When the owner pushes the dust bin into a robot vacuum, its clean-air outlet has to seal against the blower's duct with no latch or lever of its own. The duct's mouth is fixed: 40 × 17.5 mm outside, 36 × 13.5 inside. The bin's flat wall slides past it lengthwise and stops 2.2 mm in front of it, with an outlet of 34 × 10.8 mm facing the mouth, its centre 0.85 mm below the mouth's. The joint must hold 2,700 Pa of suction, and the bin comes out every few days. We need 100,000 a year.

The joint closes by sliding, so the seal must be soft enough to drag along the bin's wall without stopping it. I use a foam frame 3 mm thick, stuck to the duct. The bin squeezes it to 2.2 mm, 27 percent, and that alone makes the seal.

Its opening is 35 × 12.5 mm: larger than the bin's outlet, so the foam doesn't narrow the air's way, and slightly smaller than the duct's mouth. Outside it measures 42 × 18.5 mm, a little past the duct. That makes the frame 3.5 mm wide at the ends and 3 mm along the sides, where the duct's own wall is only 2 mm and would give a weak strip. The outer corners are rounded to 2 mm, so that the passing bin has no sharp corner to lift.

It is cut from sheet on a steel-rule die. Wear from the sliding is what I would test.

The model, in build123d:

```python
"""Duct gasket."""

from build123d import *

DRAFT = 0.5
BLOWER_Z = (25.3, 45.3)
FOAM_T = 3
FOAM_SET = 2.2
DUCT_W = 40
DUCT_TOP = 65
DUCT_Z = BLOWER_Z[1] + FOAM_SET


def rect(x0, x1, y0, y1, r=0):
    with BuildSketch() as outline:
        with Locations(((x0 + x1) / 2, (y0 + y1) / 2)):
            RectangleRounded(abs(x1 - x0), abs(y1 - y0), r) if r else Rectangle(abs(x1 - x0), abs(y1 - y0))
    return outline.sketch


def prism(outline, start, end, along="z", taper=DRAFT, r=0):
    """Full size at start, drafted toward end, and rounded there with r. Along x the sketch shows (y, z), along y it shows (x, z)."""
    plane, way = {"z": (Plane.XY, 1), "x": (Plane.YZ, 1), "y": (Plane.XZ, -1)}[along]
    plane, length = plane.offset(way * start), way * (end - start)
    with BuildPart() as body:
        extrude(plane * outline, length, dir=plane.z_dir)
        if taper:
            neutral = Plane(plane.origin, z_dir=plane.z_dir * length)
            sides = lambda solid: [f for f in solid.faces() if abs(f.normal_at().dot(plane.z_dir)) < 0.5]
            add([solid.draft(sides(solid), neutral, taper) for solid in body.solids()], mode=Mode.REPLACE)
        if r:
            fillet(body.faces().group_by(Axis(plane.origin, plane.z_dir * length))[-1].edges(), r)
    return body.part


def pad(outline, start, end, along="z", taper=DRAFT, r=0):
    add(prism(outline, start, end, along, taper, r))


def plate(outline, start, end, along="z"):
    pad(outline, start, end, along, 0)


w, h = DUCT_W / 2, (DUCT_TOP - DUCT_Z) / 2
with BuildPart() as foam:
    plate(rect(-w - 1, w + 1, -h - 0.5, h + 0.5, 2) - rect(2.5 - w, w - 2.5, 2.5 - h, h - 2.5, 1), 0, FOAM_T)

result = foam.part
```
